In a plasma coating boat, solar wafers stand on edge against both faces of graphite plates. Three small supports per pocket, each shared by the two faces, carry them.

Each support must:
- Stay in a 9 mm H6 through hole in a 2.3 mm plate from 20 to 600 °C, yet push out with a hand tool when worn, leaving the hole fit for a new one.
- Carry the edge of a 0.2 mm thick, 11 g wafer on each face, 3.8 mm from the hole's axis.
- Keep the wafer from falling away from the plate.
- Guide in a wafer whose near side arrives 0.02 to 0.52 mm off the plate.
- Stand out no more than 2 mm from either face, because the next plate, 11 mm away, has the opposite pole and the same supports.
- Withstand silane, ammonia plasma and washing in 25% hydrofluoric acid, without metal, glue or grease.

Yearly need: 342,000.

Two wafers weigh only 2 × 0.011 × 9.81 = 0.22 N, so the hole and the wafer edge set the sizes, not strength. The pin is turned from graphite, like the plate, so heat does not loosen its fit.

The 9.02 mm base presses into the 9 mm hole. It is 2 mm long and sits 0.15 mm below each plate face, so the wafer's edge meets the neck and not the base. The neck is 7.6 mm across, which puts the edge 3.8 mm from the axis.

Beyond each neck is a cap that overlaps the wafer's edge by 0.55 mm. It leaves a 0.35 mm slot for the 0.2 mm wafer. A 40° slope widens the slot to 0.81 mm at the rim, enough for a wafer whose far side arrives 0.52 + 0.2 = 0.72 mm off the plate.

The caps are 8.7 mm across, so they pass through the hole when the pin is pressed in or pushed out. They stand out 1.55 mm, which leaves 11 − 2 × 1.55 = 7.9 mm between facing caps.

The model, in CadQuery:

```python
"""Wafer pin."""

from math import radians, tan
import cadquery as cq

PIN_HOLE = 9
PIN_D, PIN_BASE, PIN_LEAD = PIN_HOLE + 0.02, 2, 0.1  # lightly pressed, to a depth stop within 0.02
NECK_D, NECK_W = 7.6, 0.5  # leaves the wafer a slot of 0.35
CAP_D, CAP_T, CAP_SLOPE, CAP_EDGE = 8.7, 1.2, 40, 0.25
NECK_END = PIN_BASE / 2 + NECK_W
PIN_END = NECK_END + CAP_T
PIN_HEAD = [(PIN_D / 2, PIN_BASE / 2 - PIN_LEAD), (PIN_D / 2 - PIN_LEAD, PIN_BASE / 2),
            (NECK_D / 2, PIN_BASE / 2), (NECK_D / 2, NECK_END),
            (CAP_D / 2, NECK_END + (CAP_D - NECK_D) / 2 * tan(radians(CAP_SLOPE))),
            (CAP_D / 2, PIN_END - CAP_EDGE), (CAP_D / 2 - CAP_EDGE, PIN_END), (0, PIN_END)]
back = [(r, -z) for r, z in reversed(PIN_HEAD)]

result = (
    cq.Workplane("XZ")
    .polyline(back + PIN_HEAD)
    .close()
    .revolve(360, (0, 0, 0), (0, 1, 0))
)
```
